A rail girder on a welding positioner needs a second hold on the concrete floor beside its posts. The part meets a strap from the girder whose tab leans 14° from the vertical and has two M8 threads, 42 mm apart and level, centred 692 mm above the floor and 543 mm from the heel end of the part's foot. The strap pushes or pulls with up to 1.7 kN along the part's width. A tilting beam sweeps overhead down to 930 mm above the floor; over a leg, the control holds its tilt back so that about 120 mm stays clear. Expect spatter and knocks from trolleys; 20 of this hand are needed a year.

The pull acts along the width, so a wide plate carries it in its own plane. I fold it from 5 mm S235, 850 mm wide at the foot, leaning at the strap's 14°.

The foot is a flange bent through 104°, 70 mm long beyond its bend, which lies flat on the floor when the plate leans. Its two anchors are 600 mm apart: 1.7 × 0.69 / 0.6 gives about 2 kN of lift on one.

Three edge flanges, 44 and 36 mm deep, stiffen the sheet against knocks. Across its face the leg remains weak, since the anchors sit close to the bend.

The top stays just under the 930 mm sweep, though the strap doesn't need that height. At full sweep the gap would be 10 mm, which crushes a hand, so the leg relies on the control to hold the tilt back. The plate also has a field of slanted slots, nine further holes and three notches in the raked flange. It is laser-cut, folded on the brake and painted.

The model, in FreeCAD:

```python
"""Leg. A raked plate with its foot and three stiffening flanges folded to the inside.

The plate is drawn lying flat: x runs from the foot's heel end and y up the slope. Once it leans on its foot,
y = 0 stands 12.4 above the floor, and the strap's screws at y = 700 are 692 up.
"""

import math
import FreeCAD as App
import Part
from FreeCAD import Vector

CLEAR = {3: 3.4, 4: 4.5, 5: 5.5, 6: 6.6, 8: 9, 10: 11, 12: 13.5, 16: 18}  # ISO 273 medium
LEG_SHEET, LEG_BEND, LEG_RAKE, LEG_FOOT = 5, 5, 14, 850
LEG_KNEE, LEG_STEP = (668, 440), ((86, 517), (0, 436))
LEG_TOP = [(612, 805, 25), (440, 815, 60), (400, 885, 25), (425, 938, 15), (86, 900, 10)]
LEG_HOLES = [(523, 475), (561, 475), (451, 570), (300, 670), (385, 915), (141, 885), (25, 30), (745, 30), (805, 30)]
LEG_NOTCHES = (-10, 80, 135)  # along the raked flange
LEG_ANCHORS, LEG_ANCHOR_Y = (-300, 300), 45
LEG_VENT, LEG_SLOTS, LEG_SLOT_PITCH, LEG_SLOT_SLOPE = (225, 725, 865), 9, 25, 52  # left edge, foot and top of the field
STAY_U = 543
STAY_V = 700
STAY_SCREWS = (-21, 21)


def outline(*points):
    """A closed outline through (x, y), or (x, y, radius) for a rounded corner."""
    corners = []
    for i, p in enumerate(points):
        corner = Vector(p[0], p[1], 0)
        if len(p) == 2:
            corners.append([corner])
            continue
        before, after = points[i - 1], points[(i + 1) % len(points)]
        back = (Vector(before[0], before[1], 0) - corner).normalize()
        ahead = (Vector(after[0], after[1], 0) - corner).normalize()
        half, radius = back.getAngle(ahead) / 2, p[2]
        reach = radius / math.tan(half)
        middle = corner + (back + ahead).normalize() * (radius / math.sin(half) - radius)
        corners.append([corner + back * reach, middle, corner + ahead * reach])
    edges = []
    for i, c in enumerate(corners):
        edges.append(Part.LineSegment(corners[i - 1][-1], c[0]).toShape())
        if len(c) > 1:
            edges.append(Part.Arc(*c).toShape())
    return Part.Face(Part.Wire(edges))


def symmetric(*right):
    """The corners of an outline whose right half is given from the bottom up."""
    return [*right, *[(-p[0], *p[1:]) for p in reversed(right)]]


def holes(points, d, depth, on=App.Placement()):
    """Cutters for round holes up from a plane."""
    return [Part.makeCylinder(d / 2, depth, Vector(x, y, 0)).transformed(on.toMatrix()) for x, y in points]


def slots(ends, width, depth, on=App.Placement()):
    """Cutters for round-ended slots up from a plane, each between two centres."""
    cutters = []
    for a, b in ends:
        a, b = Vector(a[0], a[1], 0), Vector(b[0], b[1], 0)
        along = (b - a).normalize() * (width / 2)
        side = Vector(-along.y, along.x, 0)
        wire = Part.Wire([
            Part.LineSegment(a - side, b - side).toShape(),
            Part.Arc(b - side, b + along, b + side).toShape(),
            Part.LineSegment(b + side, a + side).toShape(),
            Part.Arc(a + side, a - along, a - side).toShape(),
        ])
        cutters.append(Part.Face(wire).extrude(Vector(0, 0, depth)).transformed(on.toMatrix()))
    return cutters


def flange_plane(a, b, angle, thickness, radius):
    """The outer face of a flange bent up from the edge a to b, with its origin in the middle of the bend's end."""
    a, b = Vector(a[0], a[1], 0), Vector(b[0], b[1], 0)
    along, up, turn = (b - a).normalize(), Vector(0, 0, 1), math.radians(angle)
    normal = up * math.cos(turn) - along.cross(up) * math.sin(turn)
    x_dir = along * -1
    origin = (a + b) * 0.5 + (up - normal) * (thickness + radius)
    return App.Placement(origin, App.Rotation(x_dir, normal.cross(x_dir), normal, "ZXY"))


def fold(a, b, length, angle, thickness, radius, taper=0):
    """A flange bent up from the edge a to b of a sheet that lies to the edge's left, and the plane of its outer face."""
    half = math.dist(a, b) / 2
    root = flange_plane(a, b, 0, thickness, radius)
    end = flange_plane(a, b, angle, thickness, radius)
    section = Part.Face(Part.makePolygon([
        Vector(-half, 0, 0),
        Vector(half, 0, 0),
        Vector(half, 0, thickness),
        Vector(-half, 0, thickness),
        Vector(-half, 0, 0),
    ]))
    bend = section.revolve(Vector(0, 0, thickness + radius), Vector(1, 0, 0), angle)
    flange = outline(*symmetric((half, 0), (half - taper, length, 3))).extrude(Vector(0, 0, thickness))
    return bend.transformed(root.toMatrix()).fuse(flange.transformed(end.toMatrix())), end


def between(a, b, start, end):
    """The stretch of the line a to b that keeps these distances from its ends."""
    length = math.dist(a, b)
    return [(a[0] + (b[0] - a[0]) * s / length, a[1] + (b[1] - a[1]) * s / length) for s in (start, length - end)]


LEG_SOLE = between((0, 0), (LEG_FOOT, 0), 10, 10)

left, foot, top = LEG_VENT
run = 1 / math.tan(math.radians(LEG_SLOT_SLOPE))
starts = [left + LEG_SLOT_PITCH * (k + 1) for k in range(LEG_SLOTS)]
rises = [min(top - foot, (x - left) / run) for x in starts]

plate = outline((0, 0), (LEG_FOOT, 0), LEG_KNEE, *LEG_TOP, *LEG_STEP).extrude(Vector(0, 0, LEG_SHEET))
plate = plate.cut(
    holes(LEG_HOLES, 9, LEG_SHEET)
    + holes([(STAY_U + x, STAY_V) for x in STAY_SCREWS], CLEAR[8], LEG_SHEET)
    + slots([((x, foot), (x - rise * run, foot + rise)) for x, rise in zip(starts, rises)], 7, LEG_SHEET)
)

sole, sole_plane = fold(*LEG_SOLE, 70, 90 + LEG_RAKE, LEG_SHEET, LEG_BEND, taper=30)
sole = sole.cut(holes([(x, LEG_ANCHOR_Y) for x in LEG_ANCHORS], CLEAR[12], LEG_SHEET, sole_plane))

rake, rake_plane = fold(*between((LEG_FOOT, 0), LEG_KNEE, 45, 8), 34, 90, LEG_SHEET, LEG_BEND)
rake = rake.cut(slots([((x, 17), (x, 40)) for x in LEG_NOTCHES], 9, LEG_SHEET, rake_plane))

step, _ = fold(*between(*LEG_STEP, 12, 8), 26, 90, LEG_SHEET, LEG_BEND)
heel, _ = fold(*between(LEG_STEP[1], (0, 0), 8, 30), 26, 90, LEG_SHEET, LEG_BEND)

result = plate.multiFuse([sole, rake, step, heel]).removeSplitter()
Part.show(result)
```
